The right foot of a standing toy robot needs its visible upper part, 50,000 a year. Take the table below the foot's centre as datum. The robot's round belly has its axis 41 mm inward and 1 mm back, with radii of 26, 46 and 52 mm at heights of 8.5, 25.5 and 52 mm. From the belly hangs a keel with round ends, 6.5 mm wide and 34.5 mm long from front to back, its centre 5 mm inward and its lower face at 6.5 mm; it widens upward by 0.6 degrees a side and takes 2.6 mm screws 14 mm before and behind its centre. From below comes an oval sole, 51.9 x 69.3 mm with its top at 3 mm, whose two screw cups reach up to 5.2 mm. A fall on the toe brings 300 N from the front.

The 300 N on the toe tries to shear the foot off the belly, and two thin screws alone shouldn't take that. So the dome has a long socket that fits the keel with 0.15 mm of play a side and walls of 1.5 mm. The keel takes the blow, and the screws only hold the foot up.

Outside it is half an egg, 54.6 mm wide and 72 mm long, with 2 mm walls in white ABS. The belly's own shape, grown by 0.15 mm, is cut out of it, so the foot sits against the body in a saddle with no visible gap.

The socket's floor is 1.3 mm thick and is clamped between the keel and the sole's cups, with 3 mm holes for the screws. Below, a rebate takes the sole, and the dome's rim ends 0.8 mm above the table so that it doesn't scrape. The gate sits under the belly, where nobody sees it.

CAD program (CadQuery, mm):

```python
"""Right foot dome."""

import math
import cadquery as cq

WALL = 2  # shells
THIN = 1.5  # inner mouldings
DRAFT = 0.6  # bosses, ribs and bores
PLAY = 0.15  # a side, between mouldings
FOOT_SCREW = dict(d=2.6, long=12, head=4.9, high=2.1, pilot=2.1, hole=3, boss=6.5)
TORSO_ROWS = [(0, 4), (26, 8.5), (46, 25.5), (52, 52), (48, 79.5), (36.5, 108)]  # radius and height; round in plan
TORSO_LEAN = 25  # of its wall at the top
FOOT_X, FOOT_Y, FOOT_A, FOOT_B, FOOT_H, FOOT_RIM_Z = 41, -1, 27.3, 36, 28.5, 0.8
FOOT_SCREW_X, FOOT_SCREW_PITCH, FOOT_BOSS_Z, FOOT_FLOOR = 36, 28, 6.5, 1.3
FOOT_SCREWS = [FOOT_Y - FOOT_SCREW_PITCH / 2, FOOT_Y + FOOT_SCREW_PITCH / 2]
SOLE_INSET = 1.35
PAD_T = 1.5


def slope(degrees):
    return math.tan(math.radians(degrees))


def torso(inset):
    """The egg as a solid, its outline moved in by inset."""
    lean = cq.Vector(-slope(TORSO_LEAN), 1).normalized()
    curve = cq.Workplane("XZ").spline(TORSO_ROWS, tangents=[(1, 0), lean]).val()
    points = []
    for k in range(15):
        p, t = curve.positionAt(k / 14), curve.tangentAt(k / 14)
        points.append((p.x - t.z * inset, p.z + t.x * inset))
    return (
        cq.Workplane("XZ")
        .spline(points, tangents=[(1, 0), lean])
        .lineTo(0, points[-1][1])
        .close()
        .revolve(360, (0, 0), (0, 1))
    )


def foot_dome(inset):
    """The foot's half egg, round the foot's own centre; its seam runs up the heel, and its flat top lies inside the belly."""
    sections = []
    for latitude in range(2, 87, 7):
        turn = math.radians(latitude)
        z = (FOOT_H - inset) * math.sin(turn) - FOOT_H * math.sin(math.radians(2)) + FOOT_RIM_Z
        ellipse = cq.Edge.makeEllipse(
            (FOOT_B - inset) * math.cos(turn),
            (FOOT_A - inset) * math.cos(turn),
            pnt=cq.Vector(0, 0, z),
            dir=cq.Vector(0, 0, 1),
            xdir=cq.Vector(0, 1, 0),
        )
        sections.append(cq.Wire.assembleEdges([ellipse]))
    return cq.Workplane(obj=cq.Solid.makeLoft(sections))


def foot_keel(x, y, grow, level, draft=DRAFT):
    """The outline that takes in both of a foot's bosses, grown all round, from level up into the belly."""
    wide = FOOT_SCREW["boss"] + 2 * grow
    return (
        cq.Workplane("XY", origin=(x, y, level))
        .slot2D(FOOT_SCREW_PITCH + wide, wide, 90)
        .extrude(FOOT_H - 4 - level, taper=-draft)
    )


def belly(gap):
    """The torso, grown by gap, as the left foot meets it."""
    return torso(-gap).rotate((0, 0, 0), (0, 0, 1), 180).translate((-FOOT_X, -FOOT_Y, 0))


def foot_screws():
    return [(FOOT_SCREW_X - FOOT_X, y - FOOT_Y) for y in FOOT_SCREWS]


def make_left_foot_dome():
    sole_top = PAD_T + THIN
    room = (
        foot_dome(WALL)
        .cut(belly(PLAY + 1.8))
        .cut(foot_keel(FOOT_SCREW_X - FOOT_X, 0, PLAY + THIN, FOOT_BOSS_Z - FOOT_FLOOR))
    )
    # the sole's rebate
    rebate = (
        cq.Workplane("XY")
        .ellipse(FOOT_A - SOLE_INSET + PLAY, FOOT_B - SOLE_INSET + PLAY)
        .extrude(sole_top + 0.1)
    )
    holes = (
        cq.Workplane("XY", origin=(0, 0, FOOT_BOSS_Z - 2))
        .pushPoints(foot_screws())
        .circle(FOOT_SCREW["hole"] / 2)
        .extrude(2)
    )
    return (
        foot_dome(0)
        .cut(belly(PLAY))
        .cut(room)
        .cut(rebate)
        .cut(foot_keel(FOOT_SCREW_X - FOOT_X, 0, PLAY, FOOT_BOSS_Z))  # the keel's socket
        .cut(holes)
    )


result = make_left_foot_dome().mirror("YZ")
```
